This piece joins the shoulder motor of a robot arm to its reducer and carries both in the base. Heights are from the motor's flange face, upward.

- Motor, below: pilot 50 mm, 3 high; four M5 screws on a 70 mm circle, reaching 9 mm past the face.
- Reducer, above: its face must stand at 16 mm. Spigot 56 mm, 3 long; eight M5 screws on an 82 mm circle, which run on into the base.
- Base: a 94 mm bore with a ledge at height 0, open in the middle for the motor. A hole in its side at height 10, midway between two screws of either circle, gives access for greasing.

The reducer's grease must not escape at either face; our seal cord is 1.5 mm. Peak torque is 73 N m, with about 45 N m of tilting at rest. Motor and reducer must share one axis. Yearly need: 500.

One axis for motor and reducer is the hard demand, so the plate is turned from 6061-T6 and both pilots are bored in one chucking. The 50 mm bore runs through; the 56 mm one is 3.5 mm deep for the 3 mm spigot. The outside is 93.96 mm, a close fit in the base.

Thickness is the 16 mm between the two faces. Eight 5.5 mm holes let the reducer's screws clamp the plate to the ledge. Torque loads each with 73 / 0.041 / 8 = 220 N, which friction carries. The motor's M5 threads are blind and 10.5 mm deep.

The upper face has an O-ring groove 2.2 mm wide and 1.15 deep, which squeezes the 1.5 mm cord by 23 %. A recess of the same depth, 54.4 mm across, seals round the motor's pilot. A 3.3 mm hole from the side at height 10 feeds grease in, and its M4 thread takes a plug.

CAD program (build123d, mm):

```python
"""J1 support plate."""

import math
from build123d import *

FIT = 0.04  # play of a pilot, off the spigot
PITCH = {3: 0.5, 4: 0.7, 5: 0.8, 6: 1.0}
CLEAR = {3: 3.4, 4: 4.5, 5: 5.5, 6: 6.6, 8: 9}


def polar(r, angle, at=(0, 0)):
    return (at[0] + r * math.cos(math.radians(angle)), at[1] + r * math.sin(math.radians(angle)))


def circle_of(count, d, start=0, at=(0, 0)):
    return [polar(d / 2, start + k * 360 / count, at) for k in range(count)]


FRAME_60 = dict(side=60, corner=80, flange=7, circle=70, screw=5, pilot=50, pilot_h=3, shaft=14, shaft_l=30, rotor=32, encoder=20, plug_y=5, plug_w=9)
MOTOR_60_HOLES = circle_of(4, FRAME_60["circle"], 45)
SIZE_20 = dict(flange=93, flange_t=13, housing=72, output=58, length=38, pilot=56, teeth=52, screw=5, holes=circle_of(8, 82, 22.5), out_screw=6, out_holes=circle_of(8, 32), oring=62)
ADAPTER_T = 16
PILOT_DEPTH = 3.5
ORING_CORD, GROOVE_W, GROOVE_DEPTH = 1.5, 2.2, 1.15
MOTOR_SEAL_D = FRAME_60["pilot"] + 2 * GROOVE_W  # the recess for the O-ring round the motor's pilot
LEDGE_Z = 112
PLATE_SEAT_D = 94
GREASE_AT = (0, 122)  # x and z
MOTOR_THREAD = 10.5
PLUG_THREAD = 8


def discs(d, at=((0, 0),)):
    with BuildSketch() as sketch:
        with Locations(*at):
            Circle(d / 2)
    return sketch.sketch


def outline(*points):
    with BuildSketch() as sketch:
        with BuildLine():
            Polyline(*points, close=True)
        make_face()
    return sketch.sketch


def pad(sketch, z0, z1, mode=Mode.ADD, on=Plane.XY):
    extrude(on.offset(z0) * sketch, z1 - z0, dir=on.z_dir, mode=mode)


def cut(sketch, z0, z1, on=Plane.XY):
    pad(sketch, z0, z1, Mode.SUBTRACT, on)


def turned(*profile, at=((0, 0),), mode=Mode.ADD, on=Plane.XY):
    """Revolves a profile of (diameter, z) about upright axes."""
    solid = revolve(Plane.XZ * outline(*[(d / 2, z) for d, z in dict.fromkeys(profile)]), Axis.Z, mode=Mode.PRIVATE)
    add([on.location * Pos(x, y) * solid for x, y in at], mode=mode)


def tap_depths(size, depth):
    """Core diameter, and how deep it is drilled under a blind thread."""
    return size - PITCH[size], depth + 2.5 * PITCH[size]


def drill_point(d):
    return d / 2 * math.tan(math.radians(20))


def tapped(size, at, z, depth, way=-1, on=Plane.XY):
    core, deep = tap_depths(size, depth)
    steps = [(0, 0), (size, 0), (size, depth), (core, depth), (core, deep), (0, deep + drill_point(core))]
    turned(*[(d, z + way * s) for d, s in steps], at=at, mode=Mode.SUBTRACT, on=on)


def bore(d, z, depth, way=-1, at=((0, 0),), lead=0.5, angle=45):
    """A seat with its lead-in, at that angle to the axis."""
    turned((0, z), (d + 2 * lead, z), (d, z + way * lead / math.tan(math.radians(angle))), (d, z + way * depth), (0, z + way * depth), at=at, mode=Mode.SUBTRACT)


GREASE_PORT = Plane((0, 0, GREASE_AT[1] - LEDGE_Z), x_dir=(1, 0, 0), z_dir=(0, -1, 0))


def adapter(d, size):
    """Between motor (at z = 0) and reducer, with an O-ring toward each."""
    groove = size["oring"] + ORING_CORD
    turned((0, 0), (d - 1, 0), (d, 0.5), (d, ADAPTER_T - 0.5), (d - 1, ADAPTER_T), (0, ADAPTER_T))
    cut(discs(groove + GROOVE_W) - discs(groove - GROOVE_W), ADAPTER_T - GROOVE_DEPTH, ADAPTER_T)
    cut(discs(MOTOR_SEAL_D), 0, GROOVE_DEPTH)
    cut(discs(CLEAR[size["screw"]], size["holes"]), 0, ADAPTER_T)
    tapped(FRAME_60["screw"], MOTOR_60_HOLES, 0, MOTOR_THREAD, 1)


with BuildPart() as part:
    adapter(PLATE_SEAT_D - FIT, SIZE_20)
    bore(FRAME_60["pilot"], GROOVE_DEPTH, ADAPTER_T, 1, lead=0.3)
    bore(SIZE_20["pilot"], ADAPTER_T, PILOT_DEPTH)
    cut(discs(3.3), 0, PLATE_SEAT_D / 2, GREASE_PORT)
    cut(discs(4), PLATE_SEAT_D / 2 - PLUG_THREAD, PLATE_SEAT_D / 2, GREASE_PORT)

result = part.part
```
